Grippers are bolted to this piece at the end of a palletizing robot. All heights are above the gripper's mounting face.

- Gripper side: 100 mm spigot up to 10 mm long, twelve M12 screws on a 200 mm circle, and a 10 mm pin 80 mm from the centre, in line with one of the screws.
- Robot side: a reducer's turning output, 170 mm across, with its face at 28 mm. It has nine M10 threads on a 136 mm circle, in three groups of three at 22° steps, the groups 120° apart.
- The reducer's fixed case, 250 mm across, begins at 36 mm.
- A cable tube with a 106 mm flange, 5 mm thick, is held against the output. Its 75 mm bore must stay clear.
- Load 320 kg hanging, with up to 1,850 N m of twist.
- Bare hands, dust and washing down.
- 600 a year.

Everything here is concentric, so the piece is turned from a C45 slug to 250 mm across and 32 mm high. That leaves 25 mm outside the M12 circle and a 4 mm gap to the fixed case.

The back has a 170 mm recess, 4 mm deep, which centres the piece on the output. Inside it a 106 mm step, 5 mm deep, traps the tube's flange. The 75 mm bore continues the tube, and a 100 mm recess, 10 mm deep, centres the gripper.

Nine M10 screws of class 12.9 carry the twist by friction. At about 45 kN each, 9 × 45 × 0.15 × 0.068 m = 4.1 kN m, over twice the 1,850 N m. Their heads are sunk 11 mm, clear of the gripper. The pin hole lies in a gap between the screw groups.

The turned edges are broken by 0.8 mm. The mouths of the 22 holes in the mounting face have a 0.8 mm chamfer too, as sharp ones can cut bare hands.

The M12 threads are 18 mm deep and stay blind. Zinc plating protects the steel where paint would spoil the mounting face.

The part in CadQuery (millimetres):

```python
"""Tool flange, drawn upside down: the gripper's face lies at z = 0 and looks up, so a height of 28 mm is z = -28."""

import math
import cadquery as cq

FLANGE_DROP = 300
EDGE_BREAK = 0.8
PITCH = {3: 0.5, 4: 0.7, 5: 0.8, 6: 1, 8: 1.25, 10: 1.5, 12: 1.75, 16: 2, 20: 2.5}
CLEARANCE = {3: 3.4, 4: 4.5, 5: 5.5, 6: 6.6, 8: 9, 10: 11, 12: 13.5, 16: 17.5, 20: 22}
COUNTERBORE = {5: 10, 6: 11, 8: 15, 10: 18, 12: 20, 16: 26}


def polar(radius, angle):
    return (radius * math.cos(math.radians(angle)), radius * math.sin(math.radians(angle)))


def ring(diameter, count, start=0):
    return tuple(polar(diameter / 2, start + 360 * k / count) for k in range(count))


WRIST_BOTTOM = -196
T_OUTPUT_SCREWS = tuple(polar(68, 120 * k + 22 * j + 90) for k in range(3) for j in (-1, 0, 1))
T_TUBE_FLANGE = 106
T_BORE = 75
T_OUTPUT_D = 170
T_OUTPUT_Z = 76
FLANGE_D, FLANGE_H, FLANGE_RECESS, TOOL_THREADS, TOOL_PIN = 250, 32, (100, 10), ring(200, 12), (0, -80)
FLANGE_SEAT = T_OUTPUT_Z - FLANGE_DROP - WRIST_BOTTOM


def tapped(body, points, size, depth):
    """Threaded holes; a tap's drill goes three pitches deeper."""
    pitch = PITCH[size]
    return (
        body.pushPoints(points).hole(size, depth)
        .pushPoints(points).hole(round(size - pitch, 1), depth + 3 * pitch)
    )


def make_tool_flange():
    # (radius, z) corners of the stepped ring
    profile = [
        (FLANGE_D / 2, -FLANGE_H),
        (FLANGE_D / 2, 0),
        (FLANGE_RECESS[0] / 2, 0),
        (FLANGE_RECESS[0] / 2, -FLANGE_RECESS[1]),
        (T_BORE / 2, -FLANGE_RECESS[1]),
        (T_BORE / 2, FLANGE_SEAT + 5),
        (T_TUBE_FLANGE / 2, FLANGE_SEAT + 5),
        (T_TUBE_FLANGE / 2, FLANGE_SEAT),
        (T_OUTPUT_D / 2, FLANGE_SEAT),
        (T_OUTPUT_D / 2, -FLANGE_H),
    ]
    body = cq.Workplane("XZ").polyline(profile).close().revolve(360, (0, 0), (0, 1))

    # both ends of the narrowest bore, then the mouth of the tube flange's recess
    reach = T_TUBE_FLANGE / 2 + 1
    recess_mouth = cq.selectors.BoxSelector(
        (-reach, -reach, FLANGE_SEAT - 0.1), (reach, reach, FLANGE_SEAT + 0.1), boundingbox=True
    )
    body = body.edges(cq.selectors.RadiusNthSelector(0)).chamfer(EDGE_BREAK)
    body = body.edges(recess_mouth).chamfer(EDGE_BREAK)

    # holes from the gripper's face
    body = tapped(body.copyWorkplane(cq.Workplane("XY")), TOOL_THREADS, 12, 18)
    body = body.pushPoints(T_OUTPUT_SCREWS).cboreHole(CLEARANCE[10], COUNTERBORE[10], 11)
    body = body.pushPoints([TOOL_PIN]).hole(10, 10)

    # rims and hole mouths of both end faces
    body = body.faces(">Z").edges().chamfer(EDGE_BREAK)
    return body.faces("<Z").edges().chamfer(EDGE_BREAK)


result = make_tool_flange()
```
